- Job: carry a magnetic encoder ring on a motor shaft at 2,060 rpm. Only the ring's inertia loads it.
- Datum: the rear face of a steel hub on the shaft, z = 0, rearward positive. It has four M2 threads on Ø35.
- The shaft's end, Ø27.96 with two flats 26.36 apart, stands 0.6 beyond that face, and the last 0.3 is chamfered.
- Encoder ring: 56 × 42 × 1.5, front face at z = 5.1, bonded on.
- Fixed screw heads surround the part: Ø5.5 on a Ø59 circle, up to z = 2.5.
- A second encoder ring, Ø34, turns separately inside, in the same plane.
- The M2 heads are 3.8 across and 2 high.
- Quantity: 400 a year.

The ring has to run true and sit at a set height, and the load is next to nothing. That suits a light turned cup in 6061-T6, with seat and pilot cut in one chucking.

The outside is 52, not the ring's 56, so that it turns inside the fixed screw heads with 0.75 to spare. The encoder ring overhangs it by 2 mm, well behind those heads. It sits on a 41.96 pilot, 1.2 high.

A web 1.9 thick takes the four M2 screws. Behind it the cup is bored to 39.6, which leaves room for the screw heads and 2.8 mm round the inner encoder ring.

Centring is the weak point. The 28 mm bore finds only 0.3 mm of straight shaft beyond the chamfer. The web's face keeps the ring square, but its run-out should be checked before the screws are locked.

The part in CadQuery (millimetres):

```python
"""Motor encoder hub."""

import cadquery as cq

BOND = 0.04
EDGE = 0.3  # lead-in and broken edge
CLEAR = {2: 2.4, 2.5: 2.9, 3: 3.4}
TAIL_D = 28
HUB_S = 89.8
HUB_T = 3.6
HUB_PCD = 35
HUB_N = 4
TRACK_S = 98.5
MOTOR_TRACK = (56, 42)
MOTOR_HUB_D, MOTOR_HUB_S, MOTOR_HUB_WEB = 52, HUB_S + HUB_T, 1.9

MOTOR_SEAT_Z = TRACK_S - MOTOR_HUB_S

hub = (
    cq.Workplane("XY")
    .circle(MOTOR_HUB_D / 2)
    .extrude(MOTOR_SEAT_Z)
    .edges("%CIRCLE")
    .chamfer(EDGE)
)

spigot = (
    cq.Workplane("XY", origin=(0, 0, MOTOR_SEAT_Z))
    .circle((MOTOR_TRACK[1] - BOND) / 2)
    .extrude(1.2)
    .faces(">Z")
    .edges()
    .chamfer(EDGE)
)

recess = (
    cq.Workplane("XY", origin=(0, 0, MOTOR_HUB_WEB))
    .circle(39.6 / 2)
    .extrude(MOTOR_SEAT_Z + 1.2 - MOTOR_HUB_WEB)
)

hub = (
    hub.union(spigot)
    .cut(recess)
    .faces(">Z")
    .workplane()
    .hole(TAIL_D)
    .faces(">Z")
    .workplane()
    .polarArray(HUB_PCD / 2, 45, 360, HUB_N)
    .hole(CLEAR[2])
)

result = hub
```
